One side of a crane's nose has two jobs: it carries half the camera head, and it is the crank by which a levelling rod keeps the head plumb as the boom tilts.

All sizes are from the pivot, where a 20 mm pin passes through. The rod's M12 bolt is 250 mm straight above, and the rod's centre line runs 13.5 mm outside the plate's outer face. Below, a 19 mm thick floor plate, 204 mm long, butts on the inner face, its underside 185 down; its three M8 threads are 175.5 down at -80, 0 and 80 mm fore and aft. The rod pushes or pulls with 1.4 kN when the boom is level, and twice that at the steepest tilt. The plate also carries 0.45 kN of weight. Keep the inner face flat and the mass low, since the counterweight pays double for it. We build 4 a year, for use outdoors.

The plate is a lever with a wide foot, so I draw it that way: 204 mm wide at the floor, straight up to 90 mm below the pivot, then tapering to a 22 mm radius round the rod's bolt.

It is 12.7 mm of 7075-T6. The hard alloy is for the holes, which carry pins under a load that reverses with every brake and bump. Bending is mild. Just above the pivot, where the plate is 140 mm wide, 1.4 kN x 204 mm gives about 8 MPa with the boom level. The rod also bends the plate sideways, since it runs 20 mm from the middle of the plate's thickness. Even if all of its 2.8 kN at the steepest tilt pulled along the plate, 2.8 kN x 20 mm would give about 40 MPa just below the bolt, where the plate is 52 mm wide. That is under a tenth of the alloy's yield strength.

With so little stress I can take metal out. Four triangular pockets, 7 mm deep, leave 5.7 mm of web between full-thickness ribs to the pivot, the bolt and the foot. They are cut from the outer face, so the inner one stays flat.

The outline is cut by waterjet, since a laser would leave fine cracks along the edge of this alloy. Pockets and holes are then milled, with the pivot reamed to 20 mm and given a lead-in for the pin.

The part in build123d (millimetres):

```python
"""Tall nose plate, lying on its inner face: the pivot is at the origin, Y points up and Z outward."""

import math
from build123d import *

X, Y, Z = Vector(1, 0, 0), Vector(0, 1, 0), Vector(0, 0, 1)
BELOW = (Align.CENTER, Align.CENTER, Align.MAX)


def sin(a):
    return math.sin(math.radians(a))


def cos(a):
    return math.cos(math.radians(a))


def at(x, y, z, way=Z, across=None):
    """A place whose own Z points along way."""
    way = Vector(way).normalized()
    across = Vector(across or (Y if abs(way.X) > 0.9 else X))
    return Plane((x, y, z), across - way * across.dot(way), way).location


def grid(xs, ys, z=0, way=Z):
    return [at(x, y, z, way) for x in xs for y in ys]


T13 = 12.7
T19 = 19.05
CLEAR = {3: 3.4, 4: 4.5, 5: 5.5, 6: 6.6, 8: 9, 10: 11, 12: 13.5, 16: 17.5}
LEAD = 0.5  # lead-in on seats and spigots
PIN_PLAY = 0.2  # of a bolt that serves as a pin
CRANK = 250  # of the levelling parallelograms
NOSE_BUSH = (20, 23, 21.5, 30, 1.5)
NOSE_L, NOSE_KNEE, NOSE_FOOT, NOSE_TOP_R, NOSE_PIN_D = 204, -90, -185, 22, NOSE_BUSH[0]
NOSE_POCKETS = [[(0, -52), (-72, -140), (72, -140)], [(0, 205), (-40, 46), (40, 46)], [(50, 18), (24, -36), (80, -106)]]
NOSE_BOLT_Y = (-80, 0, 80)
NOSE_BOLTS = grid(NOSE_BOLT_Y, [NOSE_FOOT + T19 / 2], T13)


def belt(*circles, plane=Plane.XY):
    """The outline that a belt takes, anticlockwise round circles (x, y, radius)."""
    runs = []
    for (x, y, r), (u, v, s) in zip(circles, circles[1:] + circles[:1]):
        a = math.degrees(math.atan2(v - y, u - x) - math.acos((r - s) / math.hypot(u - x, v - y)))
        runs.append((Vector(x + r * cos(a), y + r * sin(a)), Vector(u + s * cos(a), v + s * sin(a))))
    with BuildSketch(plane) as sketch:
        with BuildLine():
            for (start, end), (onward, _) in zip(runs, runs[1:] + runs[:1]):
                Line(start, end)
                if (onward - end).length > 1e-6:
                    TangentArc(end, onward, tangent=end - start)
        make_face()
    return sketch.sketch


def drill(spots, d, depth):
    with Locations(*spots):
        Cylinder(d / 2, depth, align=BELOW, mode=Mode.SUBTRACT)


def seat(spot, d, depth):
    """A bore with its lead-in."""
    drill([spot], d, depth)
    with Locations(spot):
        Cone(d / 2, d / 2 + LEAD, LEAD, align=BELOW, mode=Mode.SUBTRACT)


top = CRANK

half = NOSE_L / 2
with BuildPart() as plate:
    extrude(belt((-half, NOSE_FOOT, 0), (half, NOSE_FOOT, 0), (half, NOSE_KNEE, 0), (0, top, NOSE_TOP_R), (-half, NOSE_KNEE, 0)), T13)
    seat(at(0, 0, T13), NOSE_PIN_D, T13)
    drill(NOSE_BOLTS, CLEAR[8], T13)
    pockets = NOSE_POCKETS if top else NOSE_POCKETS[:1]
    for corners in pockets + [[(-y, z) for y, z in reversed(corners)] for corners in pockets[2:]]:
        extrude(belt(*[(y, z, 7) for y, z in corners], plane=Plane.XY.offset(T13)), -7, mode=Mode.SUBTRACT)
    if top:
        drill([at(0, top, T13)], 12 + PIN_PLAY, T13)

result = plate.part
```
